Inside a lever-operated test socket, one part must push 14 spring fingers shut together. Sizes in mm from the socket's centre on the board.

It runs along x on a deck at z 3.8, between walls 13.2 apart, from x −8.03 to 12.6; the cover's underside is at z 9. The lever's crank, a 1.4 wire with a pin 2.4 wide, pushes towards +x. Shut, the pin's front is at x −9.8, z 9.2. For it the deck runs on to x −12.6 and the cover is hollow to z 10.2, up to x −8.1, within y ±3.9.

Contacts: x −5.14 to 10.1, pitch 2.54, in rows at y ±3.81. Each is a U, 1.49 across towards −x and 3.5 wide, inserted from above through this part. Push its −x finger at z 5. The +x finger is only 1.6 wide from z 3.5 to 5.3.

Load: 3.6 N a finger, 50 N in all. Stroke 0.6; 100,000 a year.

Fourteen fingers in step need one stiff piece, so this is a single moulding in glass-filled PBT: a slotted plate 13 mm wide and 1.2 mm thick, with 0.1 mm to each wall.

Each slot, 1.74×3.8 mm, or 2.29×3.8 mm at the far end of each row, lets a contact through. The bars between slots are 0.8 mm thick and open in the middle by 2.2 mm, which leaves pairs of teeth. They press the outer 0.65 mm of each finger's edges, and pass 0.3 mm either side of the neighbour's narrow part. At 1.8 N a tooth sees about 8 MPa. The first bar has no neighbour to pass and stays whole.

The slots widen downwards by 3°, so the teeth bear at their top edge, at z 5.

The crank pushes a nose 3.6 mm wide, about 4 mm above the teeth, which tips the plate. A 1.2 mm spine along the middle runs 0.1 mm under the cover and holds it down. The far bar is 1.5 mm wide, to carry the outer teeth.

CAD program (CadQuery, mm):

```python
"""Slide."""

from math import cos, radians, sin, tan
import cadquery as cq

RIB_DRAFT = 0.5
SOCKET_W = 15
PITCH, ROWS, WAYS, LAST_WAY_X = 2.54, 7.62, 7, 10.1  # dual in-line grid
SPLIT_Z = 9
DECK_Z = 3.8
SOCKET_WALL = 0.9
RIB_T = 1.05
PLAY = 0.2  # between moulded parts that run
PIVOT_X = -11.5
LEVER_D = 1.4
THROW = 1
PAST_CENTRE = 10
FINGER_W = 3.5
SLIDE_T, SLIDE_DRAFT, STROKE, TOOTH_T, TOOTH_GAP = 1.2, 3, 0.6, 0.8, 2.2
END_BAR = 1.5  # the slide's far end, which carries both outer rows of teeth
SPINE_W, NOSE_W, NOSE_L, NOSE_TOP = 1.2, 3.6, 1.5, 10
ROW_SIDES = (ROWS / 2, -ROWS / 2)
WAY_X = [LAST_WAY_X - PITCH * k for k in reversed(range(WAYS))]
WAY_W = PITCH - RIB_T
CRANK_X = PIVOT_X + THROW * cos(radians(PAST_CENTRE))
CRANK_Z = SPLIT_Z + THROW * sin(radians(PAST_CENTRE))
NOSE_X = CRANK_X + LEVER_D / 2
TOOTH_Z = DECK_Z + SLIDE_T
SLIDE_START, SLIDE_END = WAY_X[0] - WAY_W - TOOTH_T, LAST_WAY_X + STROKE + PLAY + END_BAR


def span(x0, x1, width, z=TOOTH_Z, ys=(0,)):
    """A rectangle from x0 to x1, at each y."""
    return (
        cq.Workplane("XY", origin=((x0 + x1) / 2, 0, z))
        .pushPoints([(0, y) for y in ys])
        .rect(x1 - x0, width)
    )


def slots(x0, x1, width):
    """A slot in each row, sized at the top of the plate and wider at its underside."""
    flare = SLIDE_T * tan(radians(SLIDE_DRAFT))
    return span(x0 - flare, x1 + flare, width + 2 * flare, DECK_Z, ROW_SIDES).extrude(
        SLIDE_T, taper=SLIDE_DRAFT
    )


# a slotted plate; a pair of teeth presses the edges of each moving finger, and the crank pushes its nose
slot_w = FINGER_W + 1.5 * PLAY
heel = NOSE_X - (CRANK_Z - TOOTH_Z) * tan(radians(RIB_DRAFT))
plate = span(SLIDE_START, SLIDE_END, SOCKET_W - 2 * SOCKET_WALL - PLAY).extrude(
    -SLIDE_T, taper=RIB_DRAFT
)
tongue = span(heel, SLIDE_START + TOOTH_T / 2, NOSE_W).extrude(-SLIDE_T, taper=RIB_DRAFT)
slide = plate.union(tongue)

for x in WAY_X[:-1]:
    slide = slide.cut(slots(x - WAY_W, x - WAY_W + PITCH - TOOTH_T, slot_w))
slide = slide.cut(slots(LAST_WAY_X - WAY_W, SLIDE_END - END_BAR, slot_w))
slide = slide.cut(slots(WAY_X[0], LAST_WAY_X, TOOTH_GAP))

# the cover holds the spine down
spine = span(heel + NOSE_L / 2, SLIDE_END, SPINE_W).extrude(
    SPLIT_Z - PLAY / 2 - TOOTH_Z, taper=RIB_DRAFT
)
nose = span(heel, heel + NOSE_L, NOSE_W).extrude(NOSE_TOP - TOOTH_Z, taper=RIB_DRAFT)

result = slide.union(spine).union(nose)
```
